A robot's U-bracket is bolted to this part, which passes on a servo's torque.

Datum: the free end of the output shaft, outward positive.
- Shaft: 25-tooth spline, 5.9 mm over the tips and 5.3 mm at the roots, from 0 back to −3.3 mm. M3 thread in its end, for a screw with a 5.6 mm head.
- Bracket: flat arm lying at +1.3 mm, four M3 screws on a 14 mm circle, 8 mm hole in the middle. The screws may come through.
- Servo case: a boss 15 mm across ends at −3.55 mm and must not be touched.

Torque is 4.17 N m at a stall, in both directions and without play; the arm also pulls sideways with 21 N. Dry, −15 to 70 °C. 3,000 a year.

The bracket wants a flat face and the spline wants depth, so the flange is outermost and the hub points to the case. The flange is 19 mm across and 3 mm thick, with four M3 threads right through. Screw tips have 1.85 mm behind it before they meet the boss.

The hub is 9 mm across and brings the total height to 4.7 mm. The spline socket is 3.4 mm deep and 0.02 mm tight, so the centre screw draws it on without play. That screw bears on the 1.3 mm left above the socket.

About 2.4 mm of full teeth carry the torque: 4,170 / 2.8 / 25 = 60 N each, on 0.3 × 2.4 mm, or 83 MPa. Aluminium 6061-T6 bears that and keeps the part light.

It is turned from bar and the spline broached. A groove 6.2 mm across and 0.7 mm wide at the bottom takes the chips.

The part in FreeCAD (millimetres):

```python
"""Horn. z = 0 is the hub's end, toward the case."""

import math
import FreeCAD as App
import Part
from FreeCAD import Vector

EDGE = 0.3  # chamfer on outer edges and lead-ins
SPLINE_TEETH = 25
SPLINE_D = 5.9
SPLINE_ROOT = 5.3
SPLINE_LAND = 0.14
HORN_D, HORN_T, HORN_H, HUB_D = 19, 3, 4.7, 9
SOCKET_H, SOCKET_PILOT, SOCKET_PRESS = 3.4, 5.2, 0.02  # the horn's spline socket, drawn on tight by the screw
CHIP_ROOM_D, CHIP_ROOM_H = 6.2, 0.7  # behind the broached teeth
HORN_HOLE = 3.2
BOLT_CIRCLE, BOLT_COUNT = 14, 4  # M3 threads for the U-bracket, drawn as plain 3 mm holes
M3_D = 3


def polar(radius, angle):
    return Vector(radius * math.cos(angle), radius * math.sin(angle), 0)


def spline(press=0):
    step = 2 * math.pi / SPLINE_TEETH
    corners = [polar((d - press) / 2, (k + half) * step + side * SPLINE_LAND / d)
               for k in range(SPLINE_TEETH) for d, half in ((SPLINE_D, 0), (SPLINE_ROOT, 0.5)) for side in (-1, 1)]
    return Part.Face(Part.makePolygon(corners + corners[:1]))


def rims(part, z):
    """The circles that lie at this height."""
    return [e for e in part.Edges if isinstance(e.Curve, Part.Circle) and abs(e.CenterOfMass.z - z) < 1e-4]


disc = Part.makeCylinder(HORN_D / 2, HORN_T, Vector(0, 0, HORN_H - HORN_T))
disc = disc.makeChamfer(EDGE, rims(disc, HORN_H - HORN_T) + rims(disc, HORN_H))
hub = Part.makeCylinder(HUB_D / 2, HORN_H)
hub = hub.makeChamfer(EDGE, rims(hub, 0))
horn = disc.fuse(hub).removeSplitter()

horn = horn.cut(spline(SOCKET_PRESS).extrude(Vector(0, 0, SOCKET_H)))
horn = horn.cut(Part.makeCone(SOCKET_PILOT / 2 + EDGE, SOCKET_PILOT / 2, EDGE))
horn = horn.cut(Part.makeCylinder(CHIP_ROOM_D / 2, CHIP_ROOM_H, Vector(0, 0, SOCKET_H - CHIP_ROOM_H)))
horn = horn.cut(Part.makeCylinder(HORN_HOLE / 2, HORN_H))
for k in range(BOLT_COUNT):
    horn = horn.cut(Part.makeCylinder(M3_D / 2, HORN_H, polar(BOLT_CIRCLE / 2, k * 2 * math.pi / BOLT_COUNT)))

result = horn.removeSplitter()
Part.show(result)
```
